A draw-wire encoder reads the fork height of a stacker. Its wire rises from the frame and has to be hooked to the moving carriage; this part is the hook-up point. One per truck, 360 a year.

The datum is the carriage plate's front face, at a height of 207 mm with the forks down. The wire runs upright 37 mm in front of that face, and its end fitting needs a 4 mm hole at datum height. The plate offers two M4 threads in line with the wire, 35 and 62 mm above the datum, and ends 76 mm above it. The screws are 10 mm long. On the way up, a fixed clamp passes 57 mm in front of the plate.

The wire pulls down with less than 20 N. Any give in the part shows up as a height error; keep it under 0.2 mm.

A single angle does this: one leg flat on the carriage plate, one leg forward to the wire. It is 2 mm DC01 sheet, laser cut, bent once and zinc plated.

The forward leg is 47 mm long. That leaves 8 mm of sheet beyond the edge of the wire's hole and still passes the fixed clamp with 10 mm to spare.

At 44 mm wide and 2 mm thick, 20 N on a 37 mm lever bends the leg by about 0.06 mm and stresses it to 25 MPa. The upright leg gives up to as much again below its lower screw, so the total stays inside the 0.2 mm allowed.

The upright leg runs 76 mm up, level with the plate's top edge, and has two 4.5 mm holes for the M4 screws. Two screws in line with the wire stop it from turning. They leave 8 mm of each screw for the plate's thread.

CAD program (FreeCAD, mm):

```python
"""Wire bracket."""

import math
import FreeCAD as App
import Part
from FreeCAD import Vector

FREE = {3: 3.4, 4: 4.5, 5: 5.5, 6: 6.6, 8: 9, 10: 11, 12: 13.5, 16: 17.5}  # clearance holes
PLATE_Y = 825
PLATE_TOP = 283
WIRE_Y = 788
WIRE_Z = 207
WIRE_SCREWS = (35, 62)
WIRE_BRACKET_W = 44
SHEET = 2
BEND = 4  # outer radius


def bend(radius):
    """The quarter arc of the bend, from the foot to the upright."""
    x = -WIRE_BRACKET_W / 2
    d = radius * math.sqrt(0.5)
    return Part.Arc(
        Vector(x, -BEND, BEND - radius),
        Vector(x, -BEND + d, BEND - d),
        Vector(x, -BEND + radius, BEND),
    ).toShape()


reach = PLATE_Y - WIRE_Y
height = PLATE_TOP - WIRE_Z
x = -WIRE_BRACKET_W / 2

outer_foot = Vector(x, -reach - 10, 0)
inner_foot = Vector(x, -reach - 10, SHEET)
outer_top = Vector(x, 0, height)
inner_top = Vector(x, -SHEET, height)

section = Part.Wire([
    Part.makeLine(outer_foot, Vector(x, -BEND, 0)),
    bend(BEND),
    Part.makeLine(Vector(x, 0, BEND), outer_top),
    Part.makeLine(outer_top, inner_top),
    Part.makeLine(inner_top, Vector(x, -SHEET, BEND)),
    bend(BEND - SHEET),
    Part.makeLine(Vector(x, -BEND, SHEET), inner_foot),
    Part.makeLine(inner_foot, outer_foot),
])
bracket = Part.Face(section).extrude(Vector(WIRE_BRACKET_W, 0, 0))

holes = [Part.makeCylinder(2, SHEET + 2, Vector(0, -reach, -1))]
for z in WIRE_SCREWS:
    holes.append(Part.makeCylinder(FREE[4] / 2, SHEET + 2, Vector(0, -SHEET - 1, z), Vector(0, 1, 0)))
bracket = bracket.cut(holes)

result = bracket
Part.show(result)
```
